Two friction rings, each 34 mm outside, 27 mm inside and 1.5 mm thick, need a steel carrier that turns with a motor's shaft and is squeezed when the brake closes. The rings are bonded to its two faces, and the closed brake leaves 4.5 mm for all three layers together. The carrier slides on a hub with 16 spline teeth, 30° flanks, 15.8 mm at the roots and 17.8 mm at the tips, and passes 1.24 N m to it at standstill; the held shaft may have no more than 0.5° of play in all, of which the brake's armature takes 0.15° in its guides, yet the carrier must float freely when the brake opens by 0.1 mm. It spins at up to 7,000 rpm, in a low-inertia motor built 5,000 times a year.

Two bonded rings take 3 of the 4.5 mm, so 1.5 mm is left for the carrier. The sheet's tolerance and the glue could use up the 0.1 mm by which the brake opens, so each ring is bonded with about 0.1 mm over its finished 1.5 mm and ground after bonding, until all three layers together measure 4.5 mm within 0.015 mm. DC01 sheet is stamped as a plain ring and the spline is then broached, which gives flanks square to the faces; a punched edge would be part torn and leave less to bear on.

- It is 34 mm across, no larger than the friction rings, since metal at the rim costs the most inertia.
- The spline's spaces are 0.05 mm wider than the hub's teeth. At 8.4 mm radius that is 0.34° of play, or 0.49° with the armature's, inside the 0.5° allowed, and the disc still slides. Almost nothing is left for tolerance, so 0.05 mm is the most that any disc may have on its hub, not the mean.
- Tips and roots clear the hub by 0.15 mm, so that the flanks alone centre and drive it.
- The torque puts 148 N on the flanks. Over 16 teeth, 0.85 mm deep and 1.5 mm wide, that is about 7 MPa, which soft steel carries easily.

The part in build123d (millimetres):

```python
"""Brake disc."""

from math import pi, radians, tan
from build123d import *

core_draft = 2
disc_d = 34
disc_t = 1.5
spline_teeth = 16
spline_root_r = 7.9
spline_tip_r = 8.9
spline_flank = 30
spline_play = 0.05
spline_clear = 0.15
UP = (Align.CENTER, Align.CENTER, Align.MIN)
CUT = Mode.SUBTRACT


def slope(length, angle=core_draft):
    return length * tan(radians(angle))


def spline_corners(play=0.0, clear=0.0):
    """The hub's spline, or with play on the flanks and clearance at tips and roots the disc's. A gap between the hub's teeth lies on +x, and so a tooth of the disc."""
    pitch_r = (spline_root_r + spline_tip_r) / 2
    half = (pi * pitch_r / spline_teeth + play) / 2
    flank = [(r, half - slope(r - pitch_r, spline_flank)) for r in (spline_root_r + clear, spline_tip_r + clear)]
    tooth = [Vector(x, -y) for x, y in flank] + [Vector(x, y) for x, y in flank[::-1]]
    return [tuple(corner.rotate(Axis.Z, 360 * (k + 0.5) / spline_teeth))[:2] for k in range(spline_teeth) for corner in tooth]


def spline_outline(play=0.0, clear=0.0):
    with BuildSketch() as outline:
        Polygon(*spline_corners(play, clear), align=None)
    return outline.sketch


with BuildPart() as disc:
    Cylinder(disc_d / 2, disc_t, align=UP)
    extrude(spline_outline(spline_play, spline_clear), disc_t, mode=CUT)

result = disc.part
```
